A robot's 25 mm shaft slides and turns inside bellows that must not twist. The moving end of each bellows therefore needs a carrier that travels with the shaft but doesn't turn with it. There are two per robot, 1,200 a year.

On the shaft sits a sealed ball bearing, 25 x 37 x 7 mm, with an inner ring shoulder of 28.8 mm. Heights are from its outer face, the one toward the shaft's end. A collar with a 28.5 mm boss presses a seal against the inner ring from that side and turns with the shaft. Its body, 40 mm across, begins 3.35 mm outside the bearing.

The bellows' cuff has a 50 mm bore and is 13 mm long; a ring squeezes it onto your piece from outside. The bellows' folds begin at 12.5 mm.

The shaft turns at up to 250 rpm and moves at 1.1 m/s. The bellows pull only lightly. The outside faces a class 5 cleanroom.

The carrier is a plain ring, turned from 6061 bar. Seat and groove are cut in one chucking so that they run true.

The outside is 50 mm for the cuff, and the length of 14 mm gives the 13 mm cuff full support. The bearing seat is 36.98 mm, a light press on the outer ring.

At the outer end a lip, 1.5 mm thick, stops the bearing. Its 33 mm bore touches only the outer ring and leaves 2.25 mm all round the turning boss. Behind the bearing a groove, 38.2 mm across and 1.6 mm wide, takes a flat snap ring, so the bearing is held both ways without screws.

About 5.9 mm of wall remains over the groove, enough that the squeezed cuff doesn't pinch the bearing.

The part in CadQuery (millimetres):

```python
"""Cuff housing. z = 0 is the lip's outer face, 1.5 mm outside the bearing's outer face; z runs toward the folds."""

import cadquery as cq

LEAD_IN = 0.5
PRESS = 0.02
BEARING_6805 = (25, 37, 7, 28.8)
RING_37 = (37, 38.2, 1.5, 2.3)
RING_PLAY = 0.1
NECK_D = 50
CUFF_H, CUFF_LIP, CUFF_LIP_D = 14, 1.5, 33

CUFF_SEAT_D = BEARING_6805[1] - PRESS
CUFF_GROOVE_Z = CUFF_LIP + BEARING_6805[2]


def make_cuff_housing():
    housing = (
        cq.Workplane("XY")
        .circle(NECK_D / 2)
        .extrude(CUFF_H)
        .faces("<Z or >Z")
        .edges()
        .chamfer(LEAD_IN)
        .faces(">Z")
        .workplane()
        .hole(CUFF_SEAT_D, CUFF_H - CUFF_LIP)
        .faces(">Z")
        .edges(cq.selectors.RadiusNthSelector(0))
        .chamfer(LEAD_IN)
        .faces(">Z")
        .workplane()
        .hole(CUFF_LIP_D)
    )
    groove = (
        cq.Workplane("XY", origin=(0, 0, CUFF_GROOVE_Z))
        .circle(RING_37[1] / 2)
        .extrude(RING_37[2] + RING_PLAY)
    )
    return housing.cut(groove)


result = make_cuff_housing()
```
